The right flank of a mobile robot needs a panel that a fitter takes off by hand to reach the wheel drive, and that carries a round status light 180 mm across; 1,000 a year. With x from the centreline, y forward from the axle and z from the floor, it fills y ±228 between a skirt at z 49 and the deck's underside at 378, and meets its neighbours' outline at x 238 (rear) and 234 (front) at z 230, bulging to 247 between them and drawing in at the deck to 230, or 220 at the front. Upright steel faces at x 225 stand behind it, at y ±110 from z 258 to 350 with slots 11.3 wide and 10.3 high at z 310, and at y −135 and 125 up to z 80; the wheel reaches x 228 and z 203, the light's centre is y −50, z 222 with its base at x 235, and a safety scanner's plane at z 195 needs 10 mm free above and below it from y 115 forward.

The panel is double-curved and needs seats for a lamp, magnets and pegs, so it is injection moulded in PC-ABS with a 3 mm wall.

It must come off by hand. Four magnets in tubular bosses pull it to the steel faces, two high and two low, and two pegs in the upper slots carry its weight and set the seams.

The light sits in a round well, 180.6 mm across at its floor. The floor's back is at x 232, which leaves 4 mm to the wheel. Making the well deeper would use up that gap. Four small pads lift the lamp's circuit board off the floor, three holes take the lens's screws from behind, and an 18 mm hole passes the plug.

For the scanner, a slot 24 mm high runs from y 112 out through the front edge. Its inner corners have 6 mm radii, which leave 11.2 mm above and below the plane at y 115. Radii of 10 mm would leave only 9.1 mm there, 0.9 mm too little. The slot divides the front of the panel into two tongues. The upper one is held by a magnet and a peg at y 110, the lower by a magnet at y 125.

The model, in build123d:

```python
"""Right skin."""

import functools
import itertools
import math
from build123d import *

UP, DOWN, RIGHT, LEFT, FORE, AFT = (Vector(v) for v in ((0, 0, 1), (0, 0, -1), (1, 0, 0), (-1, 0, 0), (0, 1, 0), (0, -1, 0)))
CUT = Mode.SUBTRACT
CLEAR = {3: 3.4, 4: 4.5, 5: 5.5, 6: 6.6, 8: 9, 12: 12.5}  # clearance holes, ISO 273 up to M8


def pm(half, about=0):
    return about - half, about + half


HEIGHT, SKIN, SEAM = 383, 3, 1
CREASE_Y, CORNER_X, CORNER_R, END_SAG = 228, 187, 40, 40
NOSE_SET, NOSE_CORNER_X, NOSE_R, NOSE_SAG = 30, 195, 100, 43  # front skin and skirt lie so far behind the bumper
FLANK = [(30, 345, 232, 238, 232), (230, 349.5, 238, 247, 234), (364, 347.5, 236, 237, 226)]  # z, half length; half widths at rear crease, waist, front crease
SHOULDER = [(0, 0, 0), (7, 2, 25), (14, 6.5, 42), (21, 15, 58)]  # rise above the flank, inset, slope
ROOF_SLOPE, FACET_SLOPE, FACET_TURN = 2, 22, 38
HEM_Z = 50
LIGHT_Y, LIGHT_Z, LIGHT_D, LIGHT_X = -50, 222, 180, 235
LIGHT_PAD = 2.5
LIGHT_PCD = 126
LENS_PCD = 90
SCAN_Z, SCAN_SLOT, SCAN_END = 195, 24, 112
MAGNET_D, MAGNET_H, STRIKE_X, STRIKE_Y, FRONT_STRIKE_Y = 15, 5, 225, 305, 285
PEG_D = 10
PEG_L = 8
PEG_Z = 310
LOW_STRIKE_Z = 68
SHEET = 3
SHELF_Z = 255
SHELF_TOP = SHELF_Z + SHEET
OUTRIGGER_Y = -135
STRAP_Y = 125
DECK_T = 5
DECK_Z = HEIGHT - DECK_T
BOARD_T = 1.6


def spots(way, xs, ys, zs):
    return [(Vector(p), way) for p in itertools.product(*(v if isinstance(v, tuple) else (v,) for v in (xs, ys, zs)))]


def ring(way, pcd, z, count, start=0):
    return [(Vector(pcd / 2, 0, z).rotate(Axis.Z, start + 360 * k / count), way) for k in range(count)]


def sides(right):
    return [tuple(Vector(-v.X, v.Y, v.Z) for v in spot) for spot in right] + right


def raised(row, by):
    return [(p + way * by, way) for p, way in row]


def on(places, row):
    return [((at * Pos(p)).position, (at * Pos(way)).position - at.position) for at in places for p, way in row]


def seats(row):
    return [Plane(p, z_dir=way).location for p, way in row]


BOTH_ENDS = [Rot(0, 0, 180), Location()]
SIDE_STRIKE, FRONT_STRIKE, END_STRIKE, DOOR_STRIKE = 110, 110, 140, -55
SKIN_BRACKETS = ([Pos(s * STRIKE_X, y, SHELF_TOP) * Rot(0, 0, -90 * s) for s in (-1, 1) for y in pm(SIDE_STRIKE)]
                 + [Pos(x, FRONT_STRIKE_Y, SHELF_TOP) for x in pm(FRONT_STRIKE)]
                 + [Pos(x, -STRIKE_Y, SHELF_TOP) * Rot(0, 0, 180) for x in (-END_STRIKE, DOOR_STRIKE, END_STRIKE)])
LIGHTS = [Plane((s * LIGHT_X, LIGHT_Y, LIGHT_Z), (0, s, 0), (s, 0, 0)).location for s in (-1, 1)]
LIGHT_SCREWS = sides([spot for angle in (-30, 75) for spot in ring(UP, LIGHT_PCD, LIGHT_PAD + BOARD_T, 1, angle)])  # symmetric, so that one board fits both skins
LENS_SCREWS, LIGHT_PLUG = ring(DOWN, LENS_PCD, -SKIN, 3, 30), spots(UP, 0, LIGHT_PCD / 2, LIGHT_PAD)
SIDE_MAGNETS = spots(RIGHT, STRIKE_X, pm(SIDE_STRIKE), 330) + spots(RIGHT, STRIKE_X, (OUTRIGGER_Y, STRAP_Y), LOW_STRIKE_Z)
BRACKET_PEG = spots(FORE, 0, 0, PEG_Z - SHELF_TOP)
SIDE_PEGS, FRONT_PEGS, DOOR_PEGS = (on(SKIN_BRACKETS[k:k + 2], BRACKET_PEG) for k in (2, 4, 7))


def outline(*corners):
    """A closed sketch through corners (u, v) or (u, v, radius)."""
    if sum(a[0] * b[1] - a[1] * b[0] for a, b in zip(corners, corners[1:] + corners[:1])) < 0:
        corners = corners[::-1]
    with BuildSketch(mode=Mode.PRIVATE) as sketch:
        Polygon(*(c[:2] for c in corners), align=None)
        for u, v, radius in (c for c in corners if len(c) == 3):
            fillet(sketch.vertices().sort_by_distance((u, v, 0))[0], radius)
    return sketch.sketch


def prism(axis, span, sketch, mode=Mode.ADD, taper=0):
    """Extrudes a sketch over a span of x (sketch in y, z), y (in x, z) or z (in x, y)."""
    plane, way = {"x": (Plane.YZ, RIGHT), "y": (Plane.XZ, FORE), "z": (Plane.XY, UP)}[axis]
    length = span[1] - span[0]
    face = (Pos(way * span[0]) * plane.location * sketch).face()
    if face.normal_at().dot(way) * length < 0:
        face = -face
    return extrude(face, abs(length), dir=way * math.copysign(1, length), taper=taper, mode=mode)


def turned(profile, row=None, mode=Mode.ADD):
    """Revolves a profile of (diameter, z) about z, or about each spot of a row."""
    solid = Solid.revolve((Plane.XZ.location * outline(*((d / 2, *rest) for d, *rest in profile))).face(), 360, Axis.Z)
    add([at * solid for at in seats(row)] if row else solid, mode=mode)


def disc(d, z0, z1, bore=0, row=None, mode=Mode.ADD):
    turned([(bore, z0), (d, z0), (d, z1), (bore, z1)], row, mode)


def holes(d, row, depth=10):
    disc(d, -depth, 0, row=row, mode=CUT)


def plan(z, length, rear, waist, front, inset):
    """The body's outline at one height: bowed ends and sides, and a facet at each corner."""
    nose = length - NOSE_SET
    with BuildSketch(Plane.XY.offset(z), mode=Mode.PRIVATE) as section:
        with BuildLine():
            ThreePointArc((-CORNER_X, END_SAG - length), (0, -length), (CORNER_X, END_SAG - length))
            ThreePointArc((-NOSE_CORNER_X, nose - NOSE_SAG), (0, nose), (NOSE_CORNER_X, nose - NOSE_SAG))
            for s in (-1, 1):
                ThreePointArc((s * front, CREASE_Y), (s * waist, 0), (s * rear, -CREASE_Y))
                Line((s * NOSE_CORNER_X, nose - NOSE_SAG), (s * front, CREASE_Y))
                Line((s * CORNER_X, END_SAG - length), (s * rear, -CREASE_Y))
        make_face()
        for way, radius in ((-1, CORNER_R), (1, NOSE_R)):
            fillet([v for v in section.vertices() if way * v.Y > CREASE_Y + 1], radius)
        if inset:
            offset(amount=-inset, kind=Kind.INTERSECTION)
    return section.sketch


@functools.cache
def body(wall=0):
    """The outer body, or with a wall the room inside it."""
    top, *widths = FLANK[-1]
    with BuildPart(mode=Mode.PRIVATE) as shape:
        loft([plan(*row, wall) for row in FLANK])
        loft([plan(top + rise - wall * math.sin(math.radians(slope)), *widths, inset + wall * math.cos(math.radians(slope))) for rise, inset, slope in SHOULDER])
        for end, half in zip(BOTH_ENDS, widths[1::2]):
            roofs = [Pos(0, CREASE_Y, HEIGHT) * Rot(-ROOF_SLOPE, 0, 0)]
            roofs += [Pos(s * (half - 8), CREASE_Y, HEIGHT) * Rot(0, 0, -s * FACET_TURN) * Rot(-FACET_SLOPE, 0, 0) for s in (-1, 1)]
            for roof in roofs:
                split(bisect_by=Plane(end * roof).offset(-wall), keep=Keep.BOTTOM)
    return shape.part


def magnet_bosses(row):
    """Leaves a tubular boss standing in the room at each magnet."""
    seat = MAGNET_D + 0.1
    turned([(seat + 0.1, 0), (seat + 3, 0), (seat + 4, 50), (seat - 2.2, 50), (seat - 1.2, MAGNET_H), (seat, MAGNET_H)], row, CUT)


def pegs(row):
    """Leaves a tubular peg with a tapered tip standing in the room at each slot."""
    turned([(6.8, -PEG_L), (PEG_D - 1.4, -PEG_L), (PEG_D - 0.1, -SHEET - 1), (PEG_D + 1, 50), (5.6, 50)], row, CUT)


def skin(outside, room):
    with BuildPart() as shell:
        add(outside)
        add(room, mode=CUT)
    return shell.part


def side_skin_forms():
    end, (under, over) = CREASE_Y - SEAM / 2, pm(SCAN_SLOT / 2, SCAN_Z)
    light, pads = on(LIGHTS[1:], spots(UP, 0, 0, 0)), raised(on(LIGHTS[1:], LIGHT_SCREWS), -BOARD_T)
    with BuildPart() as outside:
        add(body())
        prism("x", (200, 260), outline((-end, HEM_Z), (end, HEM_Z), (end, under), (SCAN_END, under, 6), (SCAN_END, over, 6), (end, over), (end, DECK_Z - 0.5), (-end, DECK_Z - 0.5)), Mode.INTERSECT)
        turned([(0, 0), (LIGHT_D + 0.6, 0), (LIGHT_D + 2, 20), (0, 20)], light, CUT)  # the status light's well
        disc(5.5, -LIGHT_PAD, 0, row=pads)
        holes(1.7, pads)
        holes(CLEAR[3], on(LIGHTS[1:], LENS_SCREWS))
        holes(18, on(LIGHTS[1:], LIGHT_PLUG))
    with BuildPart() as room:
        add(body(SKIN))
        turned([(0, -SKIN), (LIGHT_D + 2 * SKIN, -SKIN, 2), (LIGHT_D + 2 * SKIN + 2, 20), (0, 20)], light, CUT)
        magnet_bosses(SIDE_MAGNETS)
        pegs(SIDE_PEGS)
    return outside.part, room.part


result = skin(*side_skin_forms())
```
